A crop-spraying multicopter stands on four tubular legs, and this part joins the top of each leg to the underside of a level frame plate 4 mm thick. The leg is a laminate tube of 20 mm outside and 18 mm inside, splayed 20° from vertical, and it ends 24.6 mm short of the plate, measured along its axis. A hard landing pushes each foot up with 88 N and can put 14 N m into the joint in the plane of the splay; the machine works outdoors among farm chemicals, and 600 pieces are needed a year.

The part must turn a 20° tube into a level seat and carry 14 N m. I turn it from 6061 bar, then mill the top 20° off square to the axis, so the splay is set by one cut.

A spigot 17.9 mm across and 28 mm long is bonded into the tube. A cross thread for an M3 screw, 11 mm below the shoulder, backs up the glue. It runs square to the plane of the splay, so the tube's hole sits where bending stress is lowest.

The spigot is bored to 12 mm to save weight. At its shoulder 14 N m gives about 31 MPa, which is low for 6061.

The 22 mm body covers the tube's end. Two M4 threads, 10 mm apart and 9.5 mm deep, stand square to the sloped face, so the screws go straight down through the plate. Prying over the face's edge, 11.7 mm away, loads each by about 600 N.

The part in CadQuery (millimetres):

```python
"""Leg head. Z runs up the leg's axis from the shoulder, where the tube ends; the level plate lies 20 degrees off square to it."""

import math
import cadquery as cq

PITCH = {2: 0.4, 2.5: 0.45, 3: 0.5, 4: 0.7, 5: 0.8, 6: 1}
LEAD = 0.5  # lead-in chamfer of bores and spigots
BOND = 0.1  # play of a bonded spigot
HUB_Z = 460
SEAT_H = 15
SEAT_SQUEEZE = 0.8  # squeeze of the rubber seats on top of the frame plate; it helps to set the plate's height
FRAME = (216, 236, 4)
FRAME_TOP = HUB_Z - SEAT_H + SEAT_SQUEEZE
FRAME_Z = FRAME_TOP - FRAME[2]
SKID_OD = 18
SKID_Z = SKID_OD / 2
SPLAY = 20
LEG_ID = 18
LEG_S, LEG_PIN, LEG_SPIGOT, LEG_WAY_D = (13, 436), 11, 28, 12
LEG_REACH = (FRAME_Z - SKID_Z) / math.cos(math.radians(SPLAY))
HEAD_D, HEAD_SCREWS, HEAD_TAP = 22, (-5, 5), 9.5


def sin(angle):
    return math.sin(math.radians(angle))


def cos(angle):
    return math.cos(math.radians(angle))


def tapped(m, depth, plane, points):
    """A blind thread, drilled two pitches deeper."""
    starts = cq.Workplane(plane).pushPoints(points)
    thread = starts.circle(m / 2).extrude(-depth)
    drill = (
        cq.Workplane(plane)
        .pushPoints(points)
        .circle((m - PITCH[m]) / 2)
        .extrude(-(depth + 2 * PITCH[m]))
    )
    return thread.union(drill)


HEAD_L = LEG_REACH - LEG_S[1]
HEAD_UP = (-sin(SPLAY), 0, cos(SPLAY))
HEAD_TOP = cq.Plane(origin=(0, 0, HEAD_L), xDir=(0, 1, 0), normal=HEAD_UP)


def head_profile():
    r = (LEG_ID - BOND) / 2
    return [(r - LEAD, -LEG_SPIGOT), (r, LEAD - LEG_SPIGOT), (r, 0), (HEAD_D / 2, 0), (HEAD_D / 2, HEAD_L + 5)]


above = cq.Workplane(HEAD_TOP).rect(2 * HEAD_D, 2 * HEAD_D).extrude(HEAD_D)
way = cq.Workplane("XY", origin=(0, 0, -LEG_SPIGOT)).circle(LEG_WAY_D / 2).extrude(LEG_SPIGOT)
pin = cq.Workplane("XZ", origin=(0, 0, -LEG_PIN)).circle(3 / 2).extrude(LEG_ID / 2, both=True)

result = (
    cq.Workplane("XZ")
    .polyline([(0, -LEG_SPIGOT), *head_profile(), (0, HEAD_L + 5)])
    .close()
    .revolve(360, (0, 0, 0), (0, 1, 0))
    .cut(above)
    .cut(way)
    .cut(pin)
    .cut(tapped(4, HEAD_TAP, HEAD_TOP, [(y, 0) for y in HEAD_SCREWS]))
)
```
